Between a generator rack and a cart that rolls out forwards, room air is to rise through an etch module, and this piece makes a duct of that gap; it bears nothing but itself. Measured left from the rack's side wall, back from the rack's front and up from the floor, that wall reaches from 204 to 722 high, and the cart's side passes at 68, with its top at 403. A frame rail 51 square begins 6 back, lies 63 to 114 high and reaches 39 to the left, and the nut of its levelling foot, 211 back and just under the rail, must stay open to a spanner; 360 ducts a year are needed, for clean rooms.

The rack's wall already forms one side of the duct, so a pan with its open side toward the rack does the rest. It is laser cut and folded from 1.9 mm DC01 and welded to the rack. Its face stands 59 from the wall, which leaves 9 for the cart to pass. Flanges close the front, back and top, and the foot is open.

Air enters at the foot and through an opening of 43 x 150 in the front. It leaves through 16 slots of 6 x 40, or 3,840 mm² together. These lie 625 to 665 high, well above the cart, which would otherwise cover them.

The front reaches down to 50 and hides the rail's end, but for the 11 that lie under the rack. From 156 back, the lower part is cut away up to 154, so the rail can run on and a spanner reaches the foot's nut. The duct's top stands 19 above the rack's wall. Under its sheet that leaves a gap of 17 x 282, or about 4,800 mm², so more air escapes there than leaves through the slots. To send it all through them, the top must come down by 22, to 719, where it meets the wall.

The model, in CadQuery:

```python
"""Rack duct. The rack's side wall is at x = 319 and its front at y = -636; left is toward -x, back toward +y, and z counts from the floor."""

import cadquery as cq


def series(first, pitch, count):
    return [first + pitch * k for k in range(count)]


def both(half, middle=0):
    return middle - half, middle + half


SHEET, BEND, ALLOY_BEND = 1.9, 1, 2  # covers and cabinets, and their inside radius in mild steel and in aluminium or stainless
FOLD = SHEET + ALLOY_BEND
FRAME_RIGHT = 319
RACK_X = (FRAME_RIGHT, 463)
RACK_Y = (-636, -60)
RACK_DUCT, RACK_DUCT_STEP, RACK_DUCT_GAP = ((260, RACK_X[0]), (RACK_Y[0], -350), (50, 741)), (-480, 154), (170, 320)
RACK_VENTS, RACK_VENT_Z = series(-590, 12, 16), (625, 665)


def block(xs, ys, zs):
    return cq.Workplane("XY", origin=(xs[0], ys[0], zs[0])).box(
        xs[1] - xs[0], ys[1] - ys[0], zs[1] - zs[0], centered=False
    )


(left, right), (front, back), (low, high) = RACK_DUCT

# the side sheet with its front and back flanges
sides = (
    block((left, right), (front, back), (low, high - FOLD))
    .edges("|Z and <X")
    .fillet(BEND + SHEET)
    .cut(
        block((left + SHEET, right), (front + SHEET, back - SHEET), (low, high - FOLD))
        .edges("|Z and <X")
        .fillet(BEND)
    )
)

# the top flange, bent from the same sheet
top = (
    block((left, right), (front + FOLD, back - FOLD), (low, high))
    .edges("<X and >Z")
    .fillet(BEND + SHEET)
    .cut(
        block((left + SHEET, right), (front + FOLD, back - FOLD), (low, high - SHEET))
        .edges("<X and >Z")
        .fillet(BEND)
    )
)

vents = (
    cq.Workplane("YZ", origin=(left, 0, 0))
    .pushPoints([(y, sum(RACK_VENT_Z) / 2) for y in RACK_VENTS])
    .rect(6, RACK_VENT_Z[1] - RACK_VENT_Z[0])
    .extrude(SHEET)
)

duct = (
    sides.union(top)
    .cut(block((left, right), (RACK_DUCT_STEP[0], back), (low, RACK_DUCT_STEP[1])))  # its front reaches down over the rail's end
    .cut(block((left + 16, right), both(SHEET, front), RACK_DUCT_GAP))
    .cut(vents)
)

result = duct
```
